- Silver trim that arches over a toy robot's eyes from ear to ear, fixed to the face for good.
- Datum: the middle of the ear axis; x sideways, z up, depth forward, in mm.
- Face surface above the eyes: with a = |x|/36.8, k = (1 − a^3.3)^(1/3.3) and t = (z + 4k)/(47k), depth is about 41.2 · (1 − a³)^(1/3) · (1 − t^2.25)^(1/2.25). The shell's draft sets the real face behind this: at the middle of the band by 0.5 on its centre line and 0.7 at its upper edge, and by less toward the ears.
- Two slots through the 2 mm face wall at x ±13, z 24.3, each 2.5 wide and 4.2 high, running straight back.
- Round ear collars, radius 19.4 about the ear axis, end the space on both sides.
- The eyes, radius 11.3 at x ±20.6, z 4, stay uncovered.
- Handled by children; no loose edge to pick at.
- 100,000 a year.

The band wraps over the forehead and down both sides, so the first question is from where it can be put on. Tilted 52° forward of upright, one straight push brings it on to the brow and past the ears. I mould it along that same direction, in ABS, and spray it silver.

It is a rounded bead, about 8.9 mm wide and 2.9 mm high in the middle. The arc meets the face at 60 to 65°, so the edge is neither feather-thin nor easy to lift. The back follows the face with 0.05 mm left for cement, and the ends stop 0.2 mm short of the ear collars.

Two pegs, 2.2 mm across, place it sideways while the cement sets. They point along the fitting direction while the slots run straight back, and the slots' 4.2 mm height takes up that angle. It also leaves the pegs about 0.8 mm free each way up and down, so a nest must hold the band at its height until the cement has set. The pegs reach about 1.3 mm in, so they don't stand out inside the 2 mm wall.

The part in build123d (millimetres):

```python
"""Brow band. The result's origin is the middle of the ear axis; its z is the way it is put on, 52 degrees forward of upright."""

import math
from bisect import bisect
from functools import cache
from itertools import accumulate
from build123d import *

FRONT, BACK = -1, 1
BOTH = (1, -1)
PLAY = 0.2
CEMENT = 0.05
PEG_D = 2.2
HEAD_HALF = 36.8
HEAD_TOP = 43
HEAD_BOTTOM = -32.6
HEAD_SHAPE = {FRONT: (41.2, -4, 3.9, 2.25), BACK: (42, 1, 2.7, 2.5)}  # depth, where it is deepest, fullness below and above
HEAD_PLAN_N, HEAD_CROWN_N, HEAD_CHIN_N = 3, 3.3, 4.8  # fullness from above, and from the front at crown and chin
EAR_COLLAR_R = 19.4
BROW_PATH = [(0, 25.4), (10, 25.2), (19, 24.2), (26.5, 21.5), (31.2, 17), (34, 12), (35.9, 6.4)]  # (x, z) on the face
BROW_W, BROW_H, BROW_TILT, BROW_PEG_X = 8.4, 2.5, 52, 13


def slope(degrees):
    return math.tan(math.radians(degrees))


def mirrored(half):
    return [(-x, z) for x, z in half[:0:-1]] + list(half)


def outline(plane, points, height=0, smooth=False):
    """A closed wire of lines and arcs, or one smooth curve closed by a line."""
    spots = [plane.from_local_coords((p[0], p[1], height)) for p in points]
    if smooth:
        return Wire([Edge.make_spline(spots), Edge.make_line(spots[-1], spots[0])])
    edges, count = [], len(points)
    for k in (k for k in range(count) if len(points[k]) == 2):
        if len(points[(k + 1) % count]) == 3:
            edges.append(Edge.make_three_point_arc(spots[k], spots[(k + 1) % count], spots[(k + 2) % count]))
        else:
            edges.append(Edge.make_line(spots[k], spots[(k + 1) % count]))
    return Wire(edges)


def rod(plane, at, d, start, end, draft=0):
    """A round pin or hole along the plane's normal, d across at start. It widens by the draft, or narrows if that is negative."""
    long = abs(end - start)
    foot = Plane(plane.from_local_coords((*at, start)), x_dir=plane.x_dir, z_dir=plane.z_dir * (end - start))
    return Solid.make_cone(d / 2, d / 2 + long * slope(draft), long, foot) if draft else Solid.make_cylinder(d / 2, long, foot)


def arch(place, a0, a1, apex, depth, n0, n1, past=1):
    """One section of a sculpted half: from a0 over the apex to a1, with fullness n0 and n1 on either side and draft at both feet."""
    fine, steps = [], 200
    for k in range(steps + 1):
        t = math.pi * k / steps
        foot, n = (a0, n0) if 2 * k < steps else (a1, n1)
        rise = abs(math.sin(t)) ** (2 / n) if 0 < k < steps else 0
        reach = abs(foot - apex) - slope(1.5) * ((depth + past) * rise - past)
        fine.append(place(apex + math.copysign(reach, foot - apex) * abs(math.cos(t)) ** (2 / n), (depth + past) * rise - past))
    run = [0, *accumulate((b - a).length for a, b in zip(fine, fine[1:]))]
    spots = [(bisect(run, s := run[-1] * k / 14) - 1, s) for k in range(1, 14)]
    points = [fine[0], *(fine[i] + (fine[i + 1] - fine[i]) * ((s - run[i]) / (run[i + 1] - run[i])) for i, s in spots), fine[-1]]
    ways = [(place(math.copysign(slope(1.5), a1 - a0), way) - place(0, 0)) * (run[-1] / 14) for way in (1, -1)]
    return Edge.make_spline(points, ways, parameters=list(range(15)), scale=False)


def closed(edge):
    return Wire([edge, Edge.make_line(edge @ 1, edge @ 0)])


def head_section(side, x, wall=0):
    """Bottom, top, apex and depth of the head at x."""
    depth, apex, *_ = HEAD_SHAPE[side]
    across = min(abs(x) / (HEAD_HALF - wall), 1)
    low, high, deep = ((1 - across ** n) ** (1 / n) for n in (HEAD_CHIN_N, HEAD_CROWN_N, HEAD_PLAN_N))
    return (HEAD_BOTTOM + wall) * low, (HEAD_TOP - wall) * high, apex * high, (depth - wall) * deep


@cache
def head_form(side, wall=0):
    """One half of the head, reaching 1 past the parting, and ending inside the ear collars; wall moves its surface inward."""
    stations = [0, 0.14, 0.28, 0.41, 0.53, 0.64, 0.735, 0.815, 0.878, 0.925, 0.957, 0.978, 0.99, 0.995]
    sections = []
    for x in (f * (HEAD_HALF - wall) for f in [-f for f in stations[:0:-1]] + stations):
        sections.append(closed(arch(lambda a, d: Vector(x, side * d, a), *head_section(side, x, wall), *HEAD_SHAPE[side][2:])))
    return Solid.make_loft(sections)


def on_face(x, z):
    """The point of the face that is seen at (x, z) from the front, without draft: up to 0.5 ahead of head_form along the brow."""
    bottom, top, apex, depth = head_section(FRONT, x)
    n = HEAD_SHAPE[FRONT][3 if z > apex else 2]
    up = abs(z - apex) / abs((top if z > apex else bottom) - apex)
    return Vector(x, -depth * (1 - up ** n) ** (1 / n), z)


def brow_frame():
    """The brow band's own frame: it is moulded, and put on, along its z."""
    return Location((0, 0, 0), (BROW_TILT, 0, 0))


def brow_pegs(d, start, end):
    way = Plane(brow_frame()).z_dir
    return [rod(Plane(on_face(s * BROW_PEG_X, BROW_PATH[1][1] - 0.2), z_dir=way), (0, 0), d, start, end) for s in BOTH]


def brow_bead():
    """A rounded bead along the brow, rooted in the face."""
    path = Edge.make_spline([on_face(x, z) for x, z in mirrored(BROW_PATH)])
    sections = []
    for k in range(21):
        spot, along = path @ (k / 20), path % (k / 20)
        dx, dz = ((on_face(spot.X + a, spot.Z + b) - on_face(spot.X - a, spot.Z - b)) for a, b in ((0.05, 0), (0, 0.05)))
        plane = Plane(spot, x_dir=dx.cross(dz).cross(along), z_dir=along)
        up = math.copysign(1, plane.y_dir.dot(dx.cross(dz)))
        sections.append(outline(plane, [(-BROW_W / 2 - 0.5, -up * 1.6), (0, up * BROW_H, "arc"), (BROW_W / 2 + 0.5, -up * 1.6)]))
    return Solid.make_loft(sections)


def in_brow_frame(shape):
    return shape.transform_shape(Matrix(brow_frame().inverse().wrapped.Transformation()))


with BuildPart() as brow:
    add(brow_bead())
    add(head_form(FRONT, -CEMENT), mode=Mode.SUBTRACT)
    add(rod(Plane.YZ, (0, 0), 2 * (EAR_COLLAR_R + PLAY), -60, 60), mode=Mode.SUBTRACT)
    add(brow_pegs(PEG_D, -1.7, 1))
with BuildPart() as upright:
    add(in_brow_frame(brow.part))

result = upright.part
```
